The shield closes the rear of a servo motor, carries the rear bearing and supports the encoder. z runs rearward from the motor's mounting face.

- Housing: 100 mm square, end face z 119.4, bore 97 from z 113; four M4 screws at radius 52.5, 60° and every 90°. Corner channels, floor radius 50.7, must stay open. The winding ends at z 111.8.
- Bearing 40 x 12, z 117 to 129, held from behind by a flat plate 54.6 across and 2 thick: three M3 at radius 23, at 30°, 150°, 270°.
- Encoder carrier, 54.9 across, from z 131: three M2.5 at radius 23, at 100°, 210°, 330°.
- Plastic cap seated at z 129: four M3 at radius 35.5, at 45° and every 90°; O-ring 60 x 1.5 inside them.

Bearing load 386 N radial, 346 N rearward. Rotor air gap 0.5 mm. Hosed down, about 110 °C. 20,000 a year.

Many bosses and a cored inner side suit a die casting in A380; only the fits and joint faces are turned.

A pilot of 96.92 mm enters the housing. Its 0.08 mm of play can shift the rotor by 0.04 mm, little against a 0.5 mm air gap. A groove in the pilot leaves 1.15 mm up to the housing's bore for a 1.5 mm O-ring. The M4 holes lie outside that ring, so they need no sealing.

The bearing's seat is 40.02 mm and stops at z 128.85. The outer ring stands 0.15 mm proud, so the plate clamps it before it touches the shield. That takes the rearward load.

A rim of 55 mm bore centres both plate and carrier; its 59.9 mm outside centres the cap and backs the cap's O-ring.

The web is about 3.7 mm thick. Bosses reach forward to z 118, deep enough for 8 mm of thread in blind holes, so water can't follow a cap screw inside. The outline repeats the housing's channels.

CAD program (CadQuery, mm):

```python
"""Rear shield."""

import math
import cadquery as cq

FRAME = 100
HOUSING_END = 119.4
CHANNEL = (30.8, 50.7, 1.4)  # half width between the walls, floor radius, edge chamfer; an M8 head passes along the floor
CHANNEL_BLEND = 2
SLIDE_DRAFT = 1  # degrees, on the channels' walls
STOCK = 0.5  # left on the castings for machining
SHIELD_BORE = 97
SHIELD_SCREW_R = 52.5
SHIELD_SCREW_ANGLES = (60, 150, 240, 330)
REAR_BEARING = (17, 40, 12)
SEAT_PLAY = 0.02  # H7 seats
GLAND_DEPTH = 1.15
GLAND_WIDTH = 2
SHIELD_END, CAP_Z = 126.3, 129
SHIELD_DRAFT, SHIELD_EDGE_R = 0.15, 0.6
BOSS_R, BOSS_BLEND = 40, 3.2
PILOT_Z, PILOT_WALL, PILOT_PLAY, GROOVE_Z, SHIELD_HUB_Z = 113.5, 3.1, 0.08, 116, 115  # the pilot carries the joint's O-ring
RIM_BORE, RIM_D, RIM_END = 55, 59.9, 133
REAR_BEARING_Z = CAP_Z - REAR_BEARING[2]
PLATE_NIP = 0.15  # the outer ring stands so far proud, so that the plate clamps the narrowest bearing
SHIELD_FLOOR, SHIELD_BOSS_Z, SHIELD_TAP = 125.3, 118, 8
INNER_SCREW_R, PLATE_SCREW_ANGLES, BOARD_SCREW_ANGLES = 23, (30, 150, 270), (100, 210, 330)  # uneven, so that the board fits one way only
CAP_SCREW_R, CAP_SCREW_ANGLES = 35.5, (45, 135, 225, 315)
HALF = FRAME / 2


def polar(r, angles):
    return [(r * math.cos(math.radians(a)), r * math.sin(math.radians(a))) for a in angles]


def revolved(corners):
    """Half a section through corners (r, z), or (r, z, radius) where one is rounded, revolved about z."""
    points = [c[:2] for c in corners]
    sketch = cq.Sketch().polygon([*points, points[0]])
    for u, v, radius in (c for c in corners if len(c) > 2):
        sketch = sketch.vertices(cq.selectors.NearestToPointSelector((u, v, 0))).fillet(radius).reset()
    return cq.Workplane("XZ").placeSketch(sketch).revolve(360, (0, 0, 0), (0, 1, 0))


def barrel_outline(z, wall, floor, edge, half=HALF):
    """Four flats between four corner channels."""
    root = wall + (half - edge - math.sqrt(floor**2 - wall**2)) * math.tan(math.radians(SLIDE_DRAFT))
    foot, mid = math.sqrt(floor**2 - root**2), floor / math.sqrt(2)
    channel = [(half - edge, wall), (foot, root), (mid, mid), (root, foot),
               (wall, half - edge), (wall - edge, half), (edge - wall, half)]
    profile = cq.Workplane(origin=(0, 0, z)).moveTo(half, wall - edge)
    for c, s in ((1, 0), (0, 1), (-1, 0), (0, -1)):
        p = [(c * x - s * y, s * x + c * y) for x, y in channel]
        profile = (profile.lineTo(*p[0]).lineTo(*p[1]).threePointArc(p[2], p[3])
                   .lineTo(*p[4]).lineTo(*p[5]).lineTo(*p[6]))
    face = cq.Face.makeFromWires(profile.close().val())
    feet = [v for v in face.Vertices() if math.hypot(v.X, v.Y) < floor + 0.01]
    return face.fillet2D(CHANNEL_BLEND, feet).outerWire()


def tapped_hole(d, pitch, thread, depth):
    """A blind tapped hole, from z = 0 down."""
    core = (d - pitch) / 2
    return revolved([(0, 0), (d / 2, 0), (d / 2, -thread), (core, -thread), (core, -depth), (0, -depth - 0.36 * core)])


def shield_boss():
    return revolved([(0, SHIELD_BOSS_Z), (3, SHIELD_BOSS_Z), (3.4, SHIELD_FLOOR - 0.3, 1), (4.8, SHIELD_FLOOR + 0.3), (0, SHIELD_FLOOR + 0.3)])


def placed(part, points, z=0):
    """Copies of a part at points (x, y)."""
    shape = part.val()
    return cq.Workplane(origin=(0, 0, z)).pushPoints(points).eachpoint(lambda loc: shape.moved(loc), True)


def shield_casting():
    face, seat, top = HOUSING_END - STOCK, CAP_Z + STOCK, RIM_END + STOCK
    pilot, bore = SHIELD_BORE / 2, REAR_BEARING[1] / 2
    wall, floor, edge = CHANNEL
    nose, inner = PILOT_Z - STOCK, pilot - PILOT_WALL
    barrel = cq.Solid.makeLoft(
        [barrel_outline(face, *CHANNEL),
         barrel_outline(SHIELD_END, wall - SHIELD_DRAFT, floor - SHIELD_DRAFT, edge, HALF - SHIELD_DRAFT)], True)
    casting = cq.Workplane(obj=barrel).faces(">Z").edges().fillet(SHIELD_EDGE_R)
    casting = casting.union(revolved(
        [(0, SHIELD_END - 1), (BOSS_R + 5, SHIELD_END - 1), (BOSS_R + 5, SHIELD_END), (BOSS_R + 0.3, SHIELD_END, BOSS_BLEND),
         (BOSS_R, seat), (RIM_D / 2 + 0.6, seat), (RIM_D / 2 + 0.4, top), (RIM_BORE / 2 - 0.3, top),
         (RIM_BORE / 2 - 0.6, seat), (0, seat)]))
    # Pilot, cored web, bearing hub, bosses and ribs
    casting = casting.union(revolved(
        [(0, SHIELD_HUB_Z), (bore + 4, SHIELD_HUB_Z), (bore + 4, nose), (pilot + 0.3, nose), (pilot + 0.55, face), (0, face)]))
    casting = casting.cut(revolved(
        [(bore + 3.9, SHIELD_HUB_Z), (bore + 3.9, nose), (inner + 0.1, nose), (inner - 0.5, SHIELD_END - 3.8, 1), (BOSS_R, SHIELD_END - 3.8, 1),
         (BOSS_R - 2.5, SHIELD_FLOOR, 1), (bore + 4.6, SHIELD_FLOOR, 1)]))
    casting = casting.union(placed(
        shield_boss(), polar(INNER_SCREW_R, PLATE_SCREW_ANGLES + BOARD_SCREW_ANGLES) + polar(CAP_SCREW_R, CAP_SCREW_ANGLES)))
    rib = (
        cq.Workplane("YZ", origin=(CAP_SCREW_R, 0, 0))
        .polyline([(-1, SHIELD_BOSS_Z + 1), (1, SHIELD_BOSS_Z + 1), (1.4, SHIELD_FLOOR + 0.5), (-1.4, SHIELD_FLOOR + 0.5)])
        .close()
        .extrude(pilot - 2 - CAP_SCREW_R)
    )
    for angle in CAP_SCREW_ANGLES:
        casting = casting.union(rib.rotate((0, 0, 0), (0, 0, 1), angle))
    return casting.cut(revolved(
        [(0, SHIELD_HUB_Z), (bore - 3.8, SHIELD_HUB_Z), (bore - 4, REAR_BEARING_Z + STOCK), (bore - 0.8, REAR_BEARING_Z + STOCK, 0.8),
         (bore - 0.3, seat), (0, seat)]))


PILOT_R, REAR_SEAT_R = (SHIELD_BORE - PILOT_PLAY) / 2, (REAR_BEARING[1] + SEAT_PLAY) / 2
SHIELD_PILOT = [(PILOT_R - PILOT_WALL - 1, PILOT_Z), (PILOT_R - 0.3, PILOT_Z), (PILOT_R, PILOT_Z + 0.5), (PILOT_R, HOUSING_END), (HALF + 12, HOUSING_END)]
GROOVE_R = SHIELD_BORE / 2 - GLAND_DEPTH
SHIELD_RIM = [(RIM_BORE / 2 - 1, RIM_END), (RIM_D / 2 - 0.5, RIM_END), (RIM_D / 2, RIM_END - 0.5), (RIM_D / 2, CAP_Z), (BOSS_R + 2, CAP_Z)]
REAR_SEAT = [(RIM_BORE / 2 + 0.4, RIM_END), (RIM_BORE / 2, RIM_END - 0.4), (RIM_BORE / 2, CAP_Z - PLATE_NIP),
             (REAR_SEAT_R + 0.4, CAP_Z - PLATE_NIP), (REAR_SEAT_R, CAP_Z - PLATE_NIP - 0.4), (REAR_SEAT_R, REAR_BEARING_Z), (REAR_SEAT_R - 4.5, REAR_BEARING_Z)]

screw_holes = (
    cq.Workplane(origin=(0, 0, HOUSING_END))
    .pushPoints(polar(SHIELD_SCREW_R, SHIELD_SCREW_ANGLES))
    .circle(2.25)
    .extrude(SHIELD_END - HOUSING_END)
)

shield = (
    shield_casting()
    .cut(revolved([*SHIELD_PILOT, (HALF + 12, PILOT_Z - 1), (SHIELD_PILOT[0][0], PILOT_Z - 1)]))
    .cut(revolved([(GROOVE_R, GROOVE_Z), (HALF, GROOVE_Z), (HALF, GROOVE_Z + GLAND_WIDTH), (GROOVE_R, GROOVE_Z + GLAND_WIDTH)]))
    .cut(revolved([*SHIELD_RIM, (BOSS_R + 2, RIM_END + 1), (SHIELD_RIM[0][0], RIM_END + 1)]))
    .cut(revolved([*REAR_SEAT, (REAR_SEAT[-1][0], RIM_END)]))
    .cut(screw_holes)
    .cut(placed(tapped_hole(3, 0.5, SHIELD_TAP, SHIELD_TAP + 1.2),
                polar(CAP_SCREW_R, CAP_SCREW_ANGLES) + polar(INNER_SCREW_R, PLATE_SCREW_ANGLES), CAP_Z))
    .cut(placed(tapped_hole(2.5, 0.45, SHIELD_TAP, SHIELD_TAP + 1.2), polar(INNER_SCREW_R, BOARD_SCREW_ANGLES), CAP_Z))
)

result = shield
```
